A fitter sets a door latch to one of two backsets, 10 mm apart, by pushing its cam along the case with a thumb. This part carries the cam, clicks into each place, and keeps the cam's ears centred whenever no lever is turned. Measure from the cam's axis, x into the door.

There is 0.95 mm of height between the case cover and moving teeth below. The case's side walls stand 22 mm apart inside; at the first setting they run from x = -20.3 to -12.5, at the second from -30.3 to -22.5. Tail walls are 21 mm apart. The cam's hub is 14.3 mm round with two flats 13.4 mm apart, parallel to x; it must still turn 65 degrees each way. The levers' own springs turn it back, to within 3 degrees of centre. Fixed posts, 7.25 mm thick here, pass at x = -19 and 19. Toward the door's edge, stay behind x = -27, where the latch's barrel ends at the first setting; into the door, stay within 27 mm of the axis, inside the round bore. Needed: 200,000 a year.

Carrying, clicking and centring can all come from one flat spring, so I blank it from 0.8 mm hard 301 stainless, which needs no hardening or plating. It is 20.7 mm wide, to run between the tail walls.

Each long edge has a sprung finger, 1.2 mm wide, with a nose at x = -21.4. The nose stands about 0.4 mm beyond the wall's inner face, so it snaps in before the wall at one setting and behind it at the other. Bending in by that much over 14.9 mm costs the finger about 640 MPa, which hard 301 can take.

The cam sits in a 14.5 mm seat. Two leaves beside it, 23 mm long and 1.2 mm wide, press on the hub's flats with 0.25 mm of preload. They give way when the cam turns, and bring the ears back to centre over the last 20 degrees or so. Further round they ride on the round of the hub and can't turn it, so the levers' springs must bring it that far. All slits are 1.2 mm wide, more than the sheet's thickness, so the punches last. The posts pass through 7.6 mm holes.

The model, in OpenSCAD:

```openscad
// Backset slide.

$fn = 96;

POST_X = 19;
CASE_T = 1;
CASE_END = 25;
TAIL_H = 23;
POST_HOLE_D = 7.6;
PLAY = 0.15;

SLIDE_T = 0.8;
SLIDE_H = TAIL_H - 2 * (CASE_T + PLAY);
SLIDE_FRONT = -25;
SLIT_W = 1.2;
LEAF_W = 1.2;

CLICK_TIP = -26.4;
CLICK_X = -21.4;
CLICK_ROOT = -6.5;
CLICK_L = 4.4;
CLICK_H = 1.2;

LEAF_TIP = -3;
LEAF_ROOT = 20;
LEAF_PRELOAD = 0.25;

CAM_HUB_D = 14.3;
CAM_FLAT = 6.7;
CAM_D = 17.4;
CAM_SEAT_D = CAM_HUB_D + 0.2;

// The corners [x, y, radius] of a whole outline, from those on the +y side.
function mirrored(half) = concat(
    half,
    [for (i = [len(half) - 1 : -1 : 0]) if (half[i][1] != 0)
        [half[i][0], -half[i][1], half[i][2]]]
);

function unit(v) = v / norm(v);

// The points of the arc of radius r that rounds corner p between its neighbours a and b.
function rounded(a, p, b, r) =
    let (
        u = unit(a - p),
        v = unit(b - p),
        angle = acos(u * v),
        centre = p + unit(u + v) * r / sin(angle / 2),
        start = p + u * r / tan(angle / 2) - centre,
        from = atan2(start[1], start[0]),
        sweep = (cross(u, v) < 0 ? 1 : -1) * (180 - angle),
        steps = ceil($fn * abs(sweep) / 360)
    )
    [for (i = [0 : steps])
        let (t = from + sweep * i / steps)
        centre + r * [cos(t), sin(t)]];

// A flat shape from corners [x, y, radius].
module outline(corners) {
    n = len(corners);
    xy = [for (c = corners) [c[0], c[1]]];
    polygon([
        for (i = [0 : n - 1])
            let (r = corners[i][2])
            each r > 0
                ? rounded(xy[(i + n - 1) % n], xy[i], xy[(i + 1) % n], r)
                : [xy[i]]
    ]);
}

// Each edge has a sprung finger whose nose clicks in before or behind the case's wall;
// its tapered tip stays between the walls at the long backset.
function slide_corners() =
    let (
        top = SLIDE_H / 2,
        under = top - LEAF_W,
        body = top - LEAF_W - SLIT_W,
        nose = [
            [CLICK_X - CLICK_L / 2, top, 0],
            [CLICK_X, top + CLICK_H, 1],
            [CLICK_X + CLICK_L / 2, top, 0]
        ],
        finger = concat([
            [CLICK_ROOT, body, 0.5],
            [CLICK_ROOT, under, 0.5],
            [CLICK_TIP, under, 0.3],
            [CLICK_TIP, top - 0.4, 0.3]
        ], nose)
    )
    mirrored(concat([[SLIDE_FRONT, body, 2]], finger, [[CASE_END, top, 4]]));

// The cam's seat, and slits that leave two leaves; these press on the hub's flats
// and centre the cam.
module slide_seat() {
    face = CAM_FLAT - LEAF_PRELOAD;
    front = LEAF_TIP - SLIT_W;
    inside = face - SLIT_W;
    back = face + LEAF_W;
    outside = face + LEAF_W + SLIT_W;

    intersection() {
        circle(d = CAM_SEAT_D);
        square([CAM_D, 2 * face], center = true);
    }
    for (side = [0, 1])
        mirror([0, side])
            outline([
                [LEAF_ROOT, inside, 0.5],
                [LEAF_ROOT, face, 0.5],
                [LEAF_TIP, face, 0.3],
                [LEAF_TIP, back, 0.3],
                [LEAF_ROOT, back, 0.5],
                [LEAF_ROOT, outside, 0.5],
                [front, outside, 1],
                [front, inside, 0]
            ]);
}

module slide() {
    linear_extrude(height = SLIDE_T)
        difference() {
            outline(slide_corners());
            slide_seat();
            for (x = [-POST_X, POST_X])
                translate([x, 0])
                    circle(d = POST_HOLE_D);
        }
}

slide();
```
